The floor of a steel cabinet is a single 1.9 mm sheet, 1,408 mm wide. It needs support between the front and rear sills.

- The sills are steel tubes 40 mm high, already part of a welded frame. Their facing sides are 1,000 mm apart.
- Datum: top of the sills. The sheet lies flat on sills and supports alike, so nothing may stand above that level.
- Four supports share the width, 400 mm apart.
- Worst load: 600 N of stored goods at the middle of one support. Sag of up to 2 mm is acceptable.
- The ground is 140 mm below the datum.
- The frame is coated as a whole after welding. 800 pieces a year.

A 1 m span under 600 N in the middle gives 150 N m. Hollow steel section 20 wide, 40 high and 3 mm thick, with rounded corners, has about 2,800 mm³ of section modulus, so the stress is about 54 MPa. The sag is 600 × 1000³ / (48 × 210,000 × 56,000) = 1.1 mm.

The section stands on edge because height gives the stiffness. At 40 mm it matches the sills, so the top comes out level and nothing hangs below them. A 20 mm width is enough to carry thin sheet.

S235 welds straight to the sills. The piece is simply sawn square to 1,000 mm, with no holes. The welds run along its upright sides only, since a bead across the top would lift the sheet.

The model, in OpenSCAD:

```openscad
// Floor bearer. Welded between the sills along its upright sides only, so that the floor lies flat on it.
// z = 0 is the middle of its height; its top, level with the top of the sills, lies at z = 20.

$fn = 96;

front = -530;
rear = 550;
tube = 40;
frame_wall = 3;
floor_bearer = 20;  // its width

module rounded_rectangle(width, height, corner) {
    offset(r = corner)
        square([width - 2 * corner, height - 2 * corner], center = true);
}

// A hollow section along y, about its middle.
module box_tube(width, height, wall, length, corner) {
    rotate([90, 0, 0])
        linear_extrude(height = length, center = true)
            difference() {
                rounded_rectangle(width, height, corner);
                rounded_rectangle(width - 2 * wall, height - 2 * wall, corner - wall);
            }
}

// A tube of the frame.
module frame_tube(length, width = tube) {
    box_tube(width, tube, frame_wall, length, frame_wall + 1);
}

frame_tube(rear - front - 2 * tube, floor_bearer);
```
